In a mug press, a hand-worked clamp sits on two parallel cross members, 40 mm apart, between two side plates. Design the cross member; 6,000 are needed a year.

- Distance between the plates: 133 mm. One M5 screw through each plate holds an end and reaches 8 mm in.
- The clamp's foot lies on top, 6 mm above the line of the end screws. Two M8 bolts per member, 21 mm either side of the middle, reach 10 mm below the foot.
- The bolts go in from above, without loose nuts.
- At each pressing, 40 times a day, the clamp loads a member with 540 N up or down and 300 N sideways.
- A shove on the handle can raise this to 950 N up or down, with 80 N sideways.

The bolts need threads in the bar itself, and those holes are its weak point. In a 12 mm square bar an 8 mm hole leaves 2 mm on each side, or 96 mm³ of section modulus against vertical bending.

A pressing puts 270 N on each bolt, 45.5 mm from the plate: 128 MPa, and about 160 MPa with the sideways part. Repeated for years, that is too much for aluminium, whose long-life limit is near 95 MPa. Structural steel S355 bears it, and the shove's 235 MPa too.

The M8 holes go right through, so the taps clear their chips and the bolts can't bottom. The ends have M5 threads 9.5 mm deep. Sawn stock, drilled and tapped in a jig, needs no milling. The edges are rounded to 1 mm, and the bar is powder coated with its threads masked.

CAD program (OpenSCAD, mm):

```openscad
// Clamp bar.

$fn = 96;

BAR = 12;
BAR_R = 1;
SPAN = 133;
END_HOLE = [5, 9.5, 11];  // thread, its depth, depth of the drill
DRILL_CONE = 0.6;  // a drill's point, per mm of radius
PITCH = [[3, 0.5], [4, 0.7], [5, 0.8], [8, 1.25], [12, 1.75]];
BOLT_Y = 21;
eps = 0.01;

// The room of a blind tapped hole, from z = 0 down.
module tapped(d, thread, depth) {
    core = (d - lookup(d, PITCH)) / 2;
    rotate_extrude()
        polygon([
            [0, eps], [d / 2, eps], [d / 2, -thread], [core, -thread],
            [core, -depth], [0, -depth - DRILL_CONE * core]
        ]);
}

module end_hole() {
    translate([0, SPAN / 2, 0])
        rotate([-90, 0, 0])
            tapped(END_HOLE[0], END_HOLE[1], END_HOLE[2]);
}

module tie_bar() {
    difference() {
        rotate([90, 0, 0])
            linear_extrude(height = SPAN, center = true)
                offset(r = BAR_R)
                    offset(delta = -BAR_R)
                        square(BAR, center = true);
        end_hole();
        mirror([0, 1, 0]) end_hole();
    }
}

d = 8;
places = [-BOLT_Y, BOLT_Y];

difference() {
    tie_bar();
    for (y = places)
        translate([0, y, 0])
            cylinder(d = d, h = BAR + 2 * eps, center = true);
}
```
